This wall closes the rear of a crusher frame and takes the crushing thrust; 20 a year. Datum: foundation and centre line.

- Welds between side plates 1,320 apart, from z 88.9 to the top rib at z 1,640. Ribs behind, 295 deep and 38 thick, at 400 pitch.
- In front, shims 1,000 wide stand on a ledge at z 662 and reach z 1,162. They need a flat bed, parallel to the bearing bores. Guide ribs and shelves start 533 from the centre.
- M48 jack screws at ±240, z 1,012. Behind each, a cap with four M20 screws on a 105 square.
- M24 studs at ±596.5, z 672.
- Spring seats with 100 pilots at ±292, z 180.

Thrust on the shims: 1.86 MN every stroke, 6.7 MN in a rare overload.

The thrust bends the wall between the side plates: 0.93 MN x (660 - 250) mm is 381 kN m. An 800 mm high strip of bare 152.4 mm plate would see about 123 MPa, and about 440 in the overload, past its yield point. With two of the ribs welded behind, the ribs' edges see about 100 MPa, and 350 in the overload if the ends could turn freely. They are welded, so the real figure is lower.

I mill the wall from S355 plate, with 25 mm bevels on its upright edges for seams from both faces. The shims' bed is sunk 5 mm and is 1,010 mm wide, which keeps it 28 mm clear of the guide ribs. At its foot a relief 6 mm deeper and 50 mm high lets the cutter finish above the ledge.

Bed and holes are cut after welding and stress relief, in the set-up that bores the bearings. The holes are 52 mm for the jacks, 32 for the studs and 100 for the pilots; the tapped M20 holes are 42 mm deep.

The part in OpenSCAD (millimetres):

```openscad
// Rear wall. z = 0 is its lower edge, 88.9 above the foundation; x = 0 is its front face, and y = 0 the centre line.

$fn = 96;

SIDE_T = 88.9;
WALL_T = 152.4;
SIDES = [1, -1];
INSIDE = 660;
SHAFT_X = 2245;
SHAFT_Z = 2095;
FOOT_T = SIDE_T;
RIB_PITCH = 400;
SEAM_BEVEL = 25;
REAR_RIB_Z = 440;
REAR_H = REAR_RIB_Z + 3 * RIB_PITCH;
SHIM_BED_W = 1010;
BED_DEPTH = 5;
// the relief at the foot of the bed, in which the cutter ends clear of the ledge
RUN_OUT = 50;
RUN_OUT_DEPTH = 6;
RUN_OUT_R = 20;
THROW = 18;
JAW_ANGLE = 27;
TOGGLE_AT = [300, -1700];
TOGGLE_L = 800;
TOGGLE_RISE = 30;
SEAT_RISE = 32;
BLOCK_SOLE = -160;
SHELF_DROP = 40;
GUIDE_W = 127;
LOCK_T = 60;
LOCK_Y = INSIDE - GUIDE_W / 2;
LOCK_STUD_HOLE = 32;
JACK_YS = [-240, 240];
JACK_Z = 150;
JACK_CLEAR = 52;  // clearance hole for an M48 jack screw
THRUST_SCREWS = 105;
ROD_YS = [-292, 292];
ROD_HOLE = 100;
CLEVIS_AT = [-140, -245];
TAP_DEPTH = 42;
eps = 0.01;

// The point p[0] along and p[1] across a line that leaves origin at angle.
function slanted(origin, angle, p) = [
    origin[0] + p[0] * cos(angle) - p[1] * sin(angle),
    origin[1] + p[0] * sin(angle) + p[1] * cos(angle)
];

CRANK_AT = [SHAFT_X, SHAFT_Z + THROW];
HEEL_ANGLE = JAW_ANGLE + SEAT_RISE;
CLEVIS = slanted(TOGGLE_AT, HEEL_ANGLE, CLEVIS_AT);
KNEE_AT = slanted(CRANK_AT, -JAW_ANGLE, TOGGLE_AT);
ROD_Z = slanted(CRANK_AT, -JAW_ANGLE, CLEVIS)[1];
BLOCK_Z = slanted(KNEE_AT, TOGGLE_RISE, [TOGGLE_L, 0])[1];
SHELF_Z = BLOCK_Z + BLOCK_SOLE - SHELF_DROP;
LOCK_STUD_Z = BLOCK_Z + BLOCK_SOLE - LOCK_T / 2;
THRUST_SCREW_PLACES = [
    for (y = JACK_YS, a = SIDES, b = SIDES)
        [y + a * THRUST_SCREWS / 2, BLOCK_Z + JACK_Z + b * THRUST_SCREWS / 2]
];

// Holes from each place along x, forwards (way = 1) or backwards (way = -1).
module drill(places, way, d, depth) {
    for (p = places)
        translate(p)
            rotate([0, way * 90, 0])
                translate([0, 0, -eps])
                    cylinder(d = d, h = depth + eps);
}

module end_wall(height) {
    // bevelled for K seams to the side plates, dressed flush
    linear_extrude(height)
        polygon([
            [SEAM_BEVEL, -INSIDE],
            [WALL_T - SEAM_BEVEL, -INSIDE],
            [WALL_T, -INSIDE + SEAM_BEVEL],
            [WALL_T, INSIDE - SEAM_BEVEL],
            [WALL_T - SEAM_BEVEL, INSIDE],
            [SEAM_BEVEL, INSIDE],
            [0, INSIDE - SEAM_BEVEL],
            [0, -INSIDE + SEAM_BEVEL]
        ]);
}

module shim_bed_foot() {
    translate([-eps, 0, SHELF_Z - FOOT_T + RUN_OUT / 2])
        rotate([90, 0, 90])
            linear_extrude(BED_DEPTH + RUN_OUT_DEPTH + eps)
                offset(r = RUN_OUT_R)
                    square([SHIM_BED_W, RUN_OUT - 2 * RUN_OUT_R], center = true);
}

// the shims' bed, milled parallel to the bearings' bores; it runs out in the relief at its foot
module shim_bed() {
    translate([-eps, -SHIM_BED_W / 2, SHELF_Z - FOOT_T + RUN_OUT / 2])
        cube([BED_DEPTH + eps, SHIM_BED_W, REAR_H - SHELF_Z - RUN_OUT / 2 + eps]);
    shim_bed_foot();
}

difference() {
    end_wall(REAR_H - FOOT_T);
    shim_bed();
    drill([for (y = JACK_YS) [0, y, BLOCK_Z + JACK_Z - FOOT_T]], 1, JACK_CLEAR, WALL_T + eps);
    drill([for (p = THRUST_SCREW_PLACES) [WALL_T, p[0], p[1] - FOOT_T]], -1, 20, TAP_DEPTH);
    drill([for (s = SIDES) [0, s * LOCK_Y, LOCK_STUD_Z - FOOT_T]], 1, LOCK_STUD_HOLE, WALL_T + eps);
    drill([for (y = ROD_YS) [0, y, ROD_Z - FOOT_T]], 1, ROD_HOLE, WALL_T + eps);
}
```
